A small oven slide runs on two parallel rods between a fixed front plate and a rear plate that carries its motor.

- A sintered bronze bush, 8 mm bore and 24 mm long, slides on each rod.
- Travel is 32 mm. The bush must stop against the front plate at one end and the rear plate at the other.
- The rods alone hold the plates apart and together. Both plates have a hole for an M4 screw on each rod's axis; the front one is countersunk.
- If the drive stalls, its 110 N peak thrust pulls the plates apart, shared by both rods.
- The oven beside them runs at up to 400 °C, but a fan cools the bay.
- 240 rods a year.

The bush serves as the stop, so the length follows directly: 24 + 32 = 56 mm between the plates.

The rod is 303 stainless, which resists rust in warm air without a coating that would alter the fit. Bright bar is faced and tapped, then ground to 7.96 mm, giving 0.04 mm of play in the bush.

Each end has an M4 thread 10 mm deep, so screws through the plates pull them square against the rod's faces. The two threads leave solid metal between them. In a stall each rod carries 55 N; round the thread about 37 mm² remains, so the stress is 1.5 MPa. Guidance and thread size set the diameter, not strength. A 0.4 mm chamfer at each end leads the rod into its bush.

CAD program (FreeCAD, mm):

```python
"""Guide rod."""

import FreeCAD as App
import Part
from FreeCAD import Vector
from math import radians, tan

UP = Vector(0, 0, 1)
DOWN = Vector(0, 0, -1)
PITCH = {1.6: 0.35, 2: 0.4, 2.5: 0.45, 3: 0.5, 4: 0.7, 5: 0.8, 6: 1, 8: 1.25, 10: 1.5}

OVEN_STROKE = 32
ROD_D = 8
ROD_PLAY = 0.04
ROD_THREAD = 10
BUSH = (8, 12, 24)
ROD_L = BUSH[2] + OVEN_STROKE


def drill(shape, places, d, depth, point=False):
    """Holes from the places inward; point: they end in the drill's cone."""
    for p, normal in places:
        inward = -normal
        shape = shape.cut(Part.makeCylinder(d / 2, depth, p, inward))
        if point:
            shape = shape.cut(
                Part.makeCone(d / 2, 0, d / 2 / tan(radians(70)), p + inward * depth, inward)
            )
    return shape


def tap(shape, places, d, depth):
    """Blind threads from the places inward, with three pitches of core hole under them."""
    pitch = PITCH[d]
    shape = drill(shape, places, d, depth)
    return drill(shape, places, d - pitch, depth + 3 * pitch, point=True)


def make_guide_rod():
    guide = Part.makeCylinder((ROD_D - ROD_PLAY) / 2, ROD_L)
    guide = guide.makeChamfer(0.4, [e for e in guide.Edges if isinstance(e.Curve, Part.Circle)])
    return tap(guide, [(Vector(0, 0, 0), DOWN), (Vector(0, 0, ROD_L), UP)], 4, ROD_THREAD)


result = make_guide_rod()
Part.show(result)
```
